- Two parallel bearers carry a turbo pump between the front and rear sills of a steel frame. The sills are 60 high and 1,120 apart; tops are flush. 80 bearers a year.
- Distances from the rear end: two pump legs stand on top at 718 and 882, each held by an M12 bolt from below. A 28 round boss, cut to suit, will be welded around each bolt.
- Dead load: 350 N a bearer.
- If the rotor seizes, the two legs push sideways with 4.2 kN each, in opposite directions, and together 8.4 kN lengthwise. Each foot is also tipped with 225 N m.
- One also takes, at 1,083, a water block on two M5 screws from below, 18 apart across it; M5 earth studs at 40, 75 and 625; and a cross member against its side at 742 to 782.
- Bolts and nuts must be reachable once the frame is welded.

A seized rotor sets the size; the dead load hardly counts. The opposed 4.2 kN pushes, 164 apart, bend the bearer sideways with up to 441 N m at the leg nearer mid-span. In plain 60 x 40 x 5 channel, less the bolt holes, that is about 150 MPa, and the lengthwise push adds some 16. S235 yields at 235. Vertical bending adds up to 43.

Twist is too much for the open channel alone. The pushes act 30 above its mid-height, which gives 126 N m, and the feet, tipped cornerwise, add 159 across it: 285 N m at each leg, in opposite directions. That warps the open channel, with about 170 MPa more at the top flange's free edge. With the 150 from sideways bending this makes 320, so the channel alone yields if the rotor seizes. A steel strip 280 x 54 x 3 is therefore welded over the open side from 660 to 940, once the bosses are in, as they can't be welded behind it. It closes the channel to a box around both legs, where the twist gives only some 22 MPa of shear; beyond the strip, bending and the lengthwise push leave about 150 MPa. All screws and nuts stay within reach, and the cross member meets the web. The welded bearer is still to be tested.

The channel's open side, clear of the strip, gives access to the screws and nuts. The leg holes, 13.5 across, go through both flanges, 22 from the web's outer face, so that the bolt clamps the full height and the boss between can bring both flanges into play.

The smaller holes, 5.5 across, are in the top flange only. Both bearers are drilled alike, so either can go on either side. The ends are sawn square and welded to the sills.

CAD program (build123d, mm):

```python
"""Bearer."""

from build123d import *

Z = Vector(0, 0, 1)
UP = (Align.CENTER, Align.CENTER, Align.MIN)
BOTH = (-1, 1)
DEPTH = 1200
TUBE = 40
SILL_H, SILL_WALL = 60, 5
SPAN = DEPTH - 2 * TUBE
BEARER_EARTHS = {"bearer": (535, 0), "inlet": (1085, 180), "rear panel bond": (1120, 180)}  # distance from the frame's front, as for PUMP_Y and WATER_BLOCK_Y, and the way of the wire's lug, not used here
PUMP_Y = 360
LEG_PITCH = 164
LEG_FROM_WEB = 22
CLOSER_L, CLOSER_W, CLOSER_T = 280, 54, 3  # strip that makes the channel a box around both legs
WATER_BLOCK_Y = 77
WATER_SCREWS = (-6, 12)


def at(point, z=Z, x=None):
    """A place whose z axis, and x axis if given, point the ways named."""
    return Location(Plane(origin=point, z_dir=z, x_dir=x))


def rod(points, way, d, length, mode=Mode.ADD):
    with Locations(*[at(p, way) for p in points]):
        Cylinder(d / 2, length, align=UP, mode=mode)


def drill(points, way, d, depth):
    rod(points, way, d, depth, Mode.SUBTRACT)


def block(xs, ys, zs, mode=Mode.ADD):
    with Locations((xs[0], ys[0], zs[0])):
        Box(xs[1] - xs[0], ys[1] - ys[0], zs[1] - zs[0], align=Align.MIN, mode=mode)


def channel(length):
    block((0, length), (0, TUBE), (0, SILL_H))
    block((0, length), (SILL_WALL, TUBE), (SILL_WALL, SILL_H - SILL_WALL), Mode.SUBTRACT)


with BuildPart() as bearer:
    channel(SPAN)
    middle = DEPTH - TUBE - PUMP_Y
    block((middle - CLOSER_L / 2, middle + CLOSER_L / 2), (TUBE, TUBE + CLOSER_T), ((SILL_H - CLOSER_W) / 2, (SILL_H + CLOSER_W) / 2))  # welded on once the leg bosses are in
    drill([(DEPTH - TUBE - PUMP_Y + s * LEG_PITCH / 2, LEG_FROM_WEB, SILL_H) for s in BOTH], -Z, 13.5, SILL_H)
    drill([(DEPTH - TUBE - WATER_BLOCK_Y, TUBE / 2 + x, SILL_H) for x in WATER_SCREWS], -Z, 5.5, SILL_WALL)  # water block, either side
    drill([(DEPTH - TUBE - y, LEG_FROM_WEB, SILL_H) for y, _ in BEARER_EARTHS.values()], -Z, 5.5, SILL_WALL)

result = bearer.part
```
